24,000 of these are needed a year, eight in each router sled. A hauling belt runs out between two of them. One of each pair also measures the belt, through a magnet read by a sensor above its end.

Heights are from the middle plane of the housing.

- Belt: GT2 profile, 2 mm pitch, 6 mm wide, 1.4 mm thick, middle at −3.95. One turn must equal 44 mm of belt.
- The two axes are 14.4 mm apart, and the belt must not skip between them.
- Ball bearings, 8 × 14 × 4 mm, sit at each end from ±8.3 to ±12.3.
- Magnet: 5 mm in diameter, 3 mm high, at the upper end.
- Belt tension 178 N, turned through up to 52 degrees: 156 N on the roller.
- Either roller may be fitted in either place and either way up.

44 mm a turn at 2 mm pitch gives 22 grooves on a 13.5 mm diameter. Two such rollers stand 0.9 mm apart, less than the belt's 1.4 mm, so its teeth cannot leave the grooves.

The volume calls for moulding. PBT-GF30 keeps its size, which matters for the fit of the grooves on the belt, the gap between the rollers and the journals. The measurement itself rests on the count of grooves, not on the diameter. The part is mirrored about its middle, where the mould parts, so it fits either way up.

Each end has a journal of 8.03 mm, a light press in the bearing, and a shoulder at 8.1 mm, which leaves 0.2 mm of end play before the inner ring. The nearer bearing takes 156 × 14.25/20.6 = 108 N. At the shoulder, 2.2 mm from the bearing's middle, that gives about 5 MPa.

A pocket 5.25 mm wide and 3.2 mm deep in each end takes the magnet with glue, just below the end face. Beyond it a 4.5 mm bore thins the body, and a 2 mm web closes the middle. The wall is still uneven: about 4 mm under the grooves, against 1.4 mm round the magnet, for the bore's core must draw out through the journal. So the gate belongs on the body, where it can pack the thick part. It must sit at the parting line, in the bottom of a groove: the belt runs from 0.95 to 6.95 mm off the middle, on either side as the roller is fitted, and leaves only the middle 1.9 mm free for the gate's stub. The grooves of the first mouldings must be checked for sink.

The part in build123d (millimetres):

```python
"""Roller. Alike at both ends; its grooves take GT2 teeth."""

from build123d import *

DRAFT = 1.0
FINE_DRAFT = 0.6
GRIP = 0.06  # how tight a press fit in a moulding is
ARM_HALF_H = 10.9
ARM_PLATE = 2.6
SHAFT_D = 8
BEARING_W = 4
END_PLAY = 0.2
BELT_TOOTH = 0.75
ROLLER_D = 13.5
ROLLER_TEETH = 22
JOURNAL_L = 2.8
MAGNET_D = 5
MAGNET_H = 3
ARM_ROOM = ARM_HALF_H - ARM_PLATE


def places(spots, z=0):
    """Locations for spots (x, y) or (x, y, angle)."""
    return [Pos(spot[0], spot[1], z) * Rot(0, 0, spot[2] if len(spot) > 2 else 0) for spot in spots]


def prisms(sketch, z0, z1, draft=DRAFT):
    """The sketch's faces as drafted solids."""
    solids = []
    for face in sketch.faces():
        solid = Solid.extrude(face.moved(Pos(0, 0, z0)), (0, 0, z1 - z0))
        if draft:
            sides = [f for f in solid.faces() if abs(f.normal_at().Z) < 0.5]
            solid = solid.draft(sides, Plane((0, 0, z0), z_dir=(0, 0, z1 - z0)), draft)
        solids.append(solid)
    return solids


def pad(sketch, z0, z1, draft=DRAFT, spots=((0, 0),), mode=Mode.ADD):
    solids = prisms(sketch, z0, z1, draft)
    with Locations(*places(spots)):
        add(solids, mode=mode)


def pocket(sketch, z0, z1, draft=DRAFT, spots=((0, 0),)):
    pad(sketch, z0, z1, draft, spots, Mode.SUBTRACT)


def disc(d):
    with BuildSketch() as sketch:
        Circle(d / 2)
    return sketch.sketch


def outline(corners, radius=0):
    turn = sum(x0 * y1 - x1 * y0 for (x0, y0), (x1, y1) in zip(corners, [*corners[1:], corners[0]]))
    with BuildSketch() as sketch:
        Polygon(*(corners if turn > 0 else corners[::-1]), align=None)
        if radius:
            fillet(sketch.vertices(), radius)
    return sketch.sketch


def turned(profile, mode=Mode.ADD, spots=((0, 0),)):
    """A profile of (radius, z) revolved about z."""
    solid = Solid.revolve(Plane.XZ * outline(profile).face(), 360, Axis.Z)
    with Locations(*places(spots)):
        add(solid, mode=mode)


ROLLER_END = ARM_ROOM + BEARING_W - 0.1
MAGNET_Z = ROLLER_END - MAGNET_H - 0.2

shoulder, r = ARM_ROOM - END_PLAY, (SHAFT_D + GRIP / 2) / 2
with BuildSketch() as section:
    Circle(ROLLER_D / 2)
    with PolarLocations(ROLLER_D / 2 - 0.15, ROLLER_TEETH):
        Circle(BELT_TOOTH - 0.15, mode=Mode.SUBTRACT)
with BuildPart() as roller:
    pad(section.sketch, 0, shoulder - 0.3, FINE_DRAFT)
    turned([(0, 0), (r + 1, 0), (r + 0.8, shoulder), (r, shoulder), (r, shoulder + JOURNAL_L), (r - 0.25, ROLLER_END), (0, ROLLER_END)])
    pocket(disc(MAGNET_D + 0.25), ROLLER_END, MAGNET_Z, FINE_DRAFT)
    pocket(disc(MAGNET_D - 0.5), MAGNET_Z, 1, FINE_DRAFT)
    mirror(about=Plane.XY)

result = roller.part
```
